A drone's main power box needs a lid that a mechanic can take off with all sixteen leads still connected. It presses a soft 3 mm foam seal down to 2 mm on the box's rim, which is 56 x 136 mm outside. Two posts at (0, ±44) from the centre stop it at that height; each takes a 2.9 mm tapping screw.

The leads rise straight through, at 51.8 V:
- diameter 11: (−12, 6.5) and (12, −6.5)
- diameter 5.5: (±12, ±19.5) and (±12, ±40)
- diameter 3: (±23, 51)
- diameter 2: (±23, −51), (−23, 30.5) and (23, −30.5)

A loose lead can arc here, so the part must insulate and must not feed a flame. It sits under a canopy in damp, dusty air. Yearly need: 3,000.

If the lid is to come off past connected leads, no lead may be enclosed. So it is a comb: from each lead a slot runs out to the nearer long side, 1 mm wider than the lead. What remains is a spine down the middle with teeth on both sides.

The teeth press on the foam near the rim, and the screws hold only the spine, so stiffness matters. I use glass-filled PA6 in a flame-retardant grade, 3 mm thick. The thinnest tooth, between an 11 mm lead and its 5.5 mm neighbour, is 13 − 6 − 3.25 = 3.75 mm wide.

The slots have a price: where they cross the rim, nothing presses the foam. That is 12 + 4 × 6.5 + 4 + 2 × 3 = 48 mm of each long side, and the foam's own slits, drawn 0.5 mm wide, run out the same way and lie open there. As drawn, the box is not sealed against damp and dust. So I ask the foam's designer to have it glued to the rim all round, before the leads go in, and to slit it the other way: a plain knife cut of no width from each lead inward, to one cut 120 mm long down the middle, under the spine. Then no cut crosses the rim, and the lid lies over them all, but for the 0.5 mm next to each lead. Inside the rim nothing squeezes the foam, so the cuts close only by their own fit: that keeps out dust and drips, but it isn't airtight. With the lid off, the foam folds back from the middle, so that the mechanic still reaches the terminals.

The outline is 58 x 138 mm, 1 mm over the rim all round, with 3.4 mm holes for the two screws. With sixteen slots in a flat plate of one thickness, a simple two-plate injection mould forms everything, and nothing is cut afterwards.

The part in build123d (millimetres):

```python
"""Bus lid."""

import math
from collections import namedtuple
from functools import cache
from build123d import *

CLEAR = {2: 2.4, 3: 3.4, 4: 4.5, 5: 5.5, 6: 6.6}
CUT = Mode.SUBTRACT
TRAY_T = 2
REAR_TRAY_Z = 398
BUS_T = 6
BUS_X = (421, 445)
BUS_Z = 411
BUS_BOLT_Y = -6.5
BUS_TERMINALS = (-51, -30.5, 30.5, 51)
TUB_W = 56
TUB_L = 136
TUB_WALL = 2
TUB_LID_T = 3
TUB_LIP = 1
TUB_PILLAR_Y = 44


def spot(frame, *point):
    """A point of that frame, as seen from outside it."""
    return (frame * Pos(*point)).position


def pairs(spots):
    return [(x, hand * y) for x, y in spots for hand in (-1, 1)]


BUS_BARS = [Pos(BUS_X[0], 0, BUS_Z), Pos(BUS_X[1], 0, BUS_Z) * Rot(0, 0, 180)]  # plus and minus
TUB = Pos(sum(BUS_X) / 2, 0, REAR_TRAY_Z + TRAY_T)
TUB_PILLARS = pairs([(TUB.position.X, TUB_PILLAR_Y)])
Lug = namedtuple("Lug", "wire width palm hole reach")
MOTOR_LUG = Lug(5.5, 11, 1.5, 5.3, 11)
BATTERY_LUG = Lug(11, 14, 3, 6.4, 13)
FEED_LUG = Lug(3, 9, 0.8, 5.3, 11)
FEEDS = {"Spreader fuse": (3, 3, 0), "Flight fuse": (2, 0, 3), "Feed fuse": (2, 2, 2)}
MOTOR_EYES = {y: Pos(0, y, BUS_T) * Rot(0, 0, -math.copysign(90, y)) for y in BUS_TERMINALS}
BATTERY_EYE = Pos(0, BUS_BOLT_Y, BUS_T) * Rot(0, 0, 90)


def feed_eye(fuse, bar):
    """A feed's lug lies on a motor lug, and points away from the other bar."""
    return Pos(0, BUS_TERMINALS[FEEDS[fuse][1 + bar]], BUS_T + MOTOR_LUG.palm) * Rot(0, 0, 180)


def bus_leads():
    """Where each lead rises from its lug, (x, y), and its diameter."""
    for bar, frame in enumerate(BUS_BARS):
        eyes = [*[(MOTOR_LUG, eye, MOTOR_LUG.wire) for eye in MOTOR_EYES.values()], (BATTERY_LUG, BATTERY_EYE, BATTERY_LUG.wire), *[(FEED_LUG, feed_eye(fuse, bar), FEEDS[fuse][0]) for fuse in FEEDS]]
        for lug, eye, d in eyes:
            yield tuple(spot(frame * eye, lug.reach, 0, 0))[:2], d


def tub_plan(z, inset=0.0):
    with BuildSketch(Plane.XY.offset(z)) as plan:
        with Locations((TUB.position.X, 0)):
            RectangleRounded(TUB_W - 2 * inset, TUB_L - 2 * inset, 2 + TUB_WALL - inset)
    return plan.sketch


def lead_ways(play, slit=None):
    """A hole round each lead, and its way out to the nearer side."""
    with BuildSketch() as ways:
        for (x, y), d in bus_leads():
            with Locations((x, y)):
                Circle((d + play) / 2)
                Rectangle(TUB_W / 2, slit or d + play, align=(Align.MIN if x > TUB.position.X else Align.MAX, Align.CENTER))
    return ways.sketch


@cache
def make_bus_lid():
    """A comb, which comes off with all leads in place. The brief's centre is at x = 433, y = 0 here, and the underside at z = 0."""
    with BuildPart() as lid:
        with BuildSketch():
            add(tub_plan(0, -TUB_LIP))
            add(lead_ways(1), mode=CUT)
            with Locations(*TUB_PILLARS):
                Circle(CLEAR[3] / 2, mode=CUT)
        extrude(amount=TUB_LID_T)
    return lid.part


result = make_bus_lid()
```
